This part holds the lower end of a vertical 40 mm pulley pin inside a lift platform, against a rope pull of up to 38 kN along the platform. With the pin's axis as datum, the platform's inside walls are 232.5 mm away on either side: one turns inward at the bottom into a flange with a 7.5 mm inside radius, on which the part rests, and the other turns outward; the pulley stack starts 10 mm above that flange, and a cross rib stands 58.5 mm away along the platform. Two M10 rope-guide bolts pass upward 108 mm to each side, a pin keeper is screwed on from below by two M6 screws, 33 mm toward the outward-turned wall and 20 mm either way along the platform, and 800 are needed a year.

The pull acts in the plane of the part, so a flat plate spanning the platform carries it as a deep beam. It fills the 10 mm between flange and pulley stack.

Taken as simply supported, it sees 38 kN × 457 mm / 4 = 4.3 kNm. At 116 mm wide, less the pin hole, that gives about 200 MPa. A 90 mm plate would reach about 350 MPa, the yield point of S355. The chosen width also just clears the rib.

One end stops 7.5 mm short of the wall to clear the flange's bend; the other runs up to its wall. The plate is laser-cut with a 40.4 mm pin hole and 11 mm holes for the guide bolts. The keeper's M6 holes are tapped before it is welded in and painted.

CAD program (CadQuery, mm):

```python
"""Lower carrier."""

import cadquery as cq

HOLE_PLAY = 0.4  # of a pin in a laser-cut and coated hole
SHEET_T = 5
PIN_D = 40
CARRIER_W = 116
CARRIER_T = 10
GUIDE_Y = 108
KEEPER_SCREWS = [(-20, 33), (20, 33)]
PLATFORM_W = 475
PLATFORM_R = 7.5
INSIDE_W = PLATFORM_W - 2 * SHEET_T
DECK_FLAT = INSIDE_W / 2 - PLATFORM_R

reach = INSIDE_W / 2
guide_hole = 11

result = (
    cq.Workplane("XY")
    .moveTo(0, (reach - DECK_FLAT) / 2)
    .rect(CARRIER_W, DECK_FLAT + reach)
    .extrude(CARRIER_T)
    .faces(">Z")
    .workplane(origin=(0, 0, 0))
    .pushPoints([(0, 0)])
    .hole(PIN_D + HOLE_PLAY)
    .pushPoints([(0, GUIDE_Y), (0, -GUIDE_Y)])
    .hole(guide_hole)
    .pushPoints(KEEPER_SCREWS)
    .hole(6)
)
```
